A toy boat is charged through a socket that opens downward under its tail. We need a closure that keeps water and grit out and can't be lost. Heights are measured upward from the floor of the recess round the socket.

- The recess is an oval 16.4 × 8.4 mm, open below.
- The socket's axis is at one centre of the oval. A 3.4 mm hole leads through the 1.3 mm hull wall to the socket's mouth, at height 1.3.
- The socket's bore is 2.6 mm wide and 7 mm deep. A 0.7 mm contact pin stands in it, with its tip at height 2.5.
- At the oval's other centre, 8 mm away, a 2.0 mm hole through the same wall is free for holding the closure. Above it is a slot 3.6 mm wide.
- A child opens it by hand for every charge. It meets pool water, lake water and sun.
- 50,000 a year.

One piece has to seal, bend and hold on, so I mould it in silicone.

The stem is 2.9 mm across, 0.3 mm over the socket's bore, and reaches 3.0 mm into it. A 1.3 mm core, 2.6 mm deep, clears the contact pin by 0.3 mm all round before it is squeezed, and by 0.8 mm at its tip. It also lets the stem's wall give inward. The stem's end tapers to 2.3 mm to find the bore.

The flap is 15.6 × 7.6 × 1.2 mm, which leaves 0.4 mm all round in the recess. It is thin enough to bend between stem and anchor, and its outer edge is rounded by 0.5 mm. Alone it would give a child nothing to pull, as the 0.4 mm gap is too narrow for a fingertip. So a tab stands 4 mm down from its outer face, right under the stem, to pinch and pull. It lies across the flap, 5 mm wide and 1.5 mm thick, and its foot is rounded by 0.4 mm against tearing.

The anchor has a 2.0 mm neck as long as the wall is thick. Above it, a barb tapers from 3.0 to 1.4 mm over 1.6 mm. The narrow end starts in the 2.0 mm hole; the wide shoulder then holds behind the wall. The same softness lets the barb strip from its mould without a slide.

CAD program (CadQuery, mm):

```python
"""Charge bung. A flap that hangs on its barb. The stem seals in the socket's bore, round the pin. It is drawn in its place in the boat: the recess's floor, from which heights are measured, is z = 25.1."""

import cadquery as cq

WALL = 1.3
LEAD_IN = 0.3
ROOT = 0.4  # radius in inside corners
JACK_X = 55
RECESS_Z = 25.1
JACK_SEAT = RECESS_Z + WALL
FLAP_W, FLAP_T, STEM_D, STEM_L, STEM_CORE = 7.6, 1.2, 2.9, 4.3, 1.3
TAB_W, TAB_T, TAB_L = 5, 1.5, 4
BARB_X, BARB_NECK, BARB_D, BARB_H = 47, 2, 3, 1.6


def recess_plan(width, z):
    """The oval of the charge bung, round its barb and its stem."""
    return cq.Workplane("XY", origin=((BARB_X + JACK_X) / 2, 0, z)).slot2D(JACK_X - BARB_X + width, width)


stem, top = STEM_D / 2, RECESS_Z + STEM_L
flap_z = RECESS_Z - FLAP_T
bung = recess_plan(FLAP_W, RECESS_Z).extrude(-FLAP_T).faces("<Z").edges().fillet(0.5)

# tab to pull the stem out by
tab = (
    cq.Workplane("XY", origin=(JACK_X, 0, flap_z - TAB_L))
    .box(TAB_T, TAB_W, TAB_L, centered=(True, True, False))
    .edges("|Z")
    .fillet(0.5)
)
tab_root = cq.selectors.BoxSelector(
    (JACK_X - TAB_T / 2 - 0.1, -TAB_W / 2 - 0.1, flap_z - 0.1),
    (JACK_X + TAB_T / 2 + 0.1, TAB_W / 2 + 0.1, flap_z + 0.1),
    boundingbox=True,
)
bung = bung.union(tab).edges(tab_root).fillet(ROOT)

plug = (
    cq.Workplane("XZ", origin=(JACK_X, 0, 0))
    .polyline([
        (0, RECESS_Z),
        (stem, RECESS_Z),
        (stem, top - 0.6),
        (stem - LEAD_IN, top),
        (STEM_CORE / 2, top),
        (STEM_CORE / 2, top - 2 * STEM_CORE),
        (0, top - 2 * STEM_CORE),
    ])
    .close()
    .revolve(360, (0, 0, 0), (0, 1, 0))
)
barb = (
    cq.Workplane("XZ", origin=(BARB_X, 0, 0))
    .polyline([
        (0, RECESS_Z),
        (BARB_NECK / 2, RECESS_Z),
        (BARB_NECK / 2, JACK_SEAT),
        (BARB_D / 2, JACK_SEAT),
        (BARB_NECK / 2 - LEAD_IN, JACK_SEAT + BARB_H),
        (0, JACK_SEAT + BARB_H),
    ])
    .close()
    .revolve(360, (0, 0, 0), (0, 1, 0))
)

result = bung.union(plug).union(barb)
```
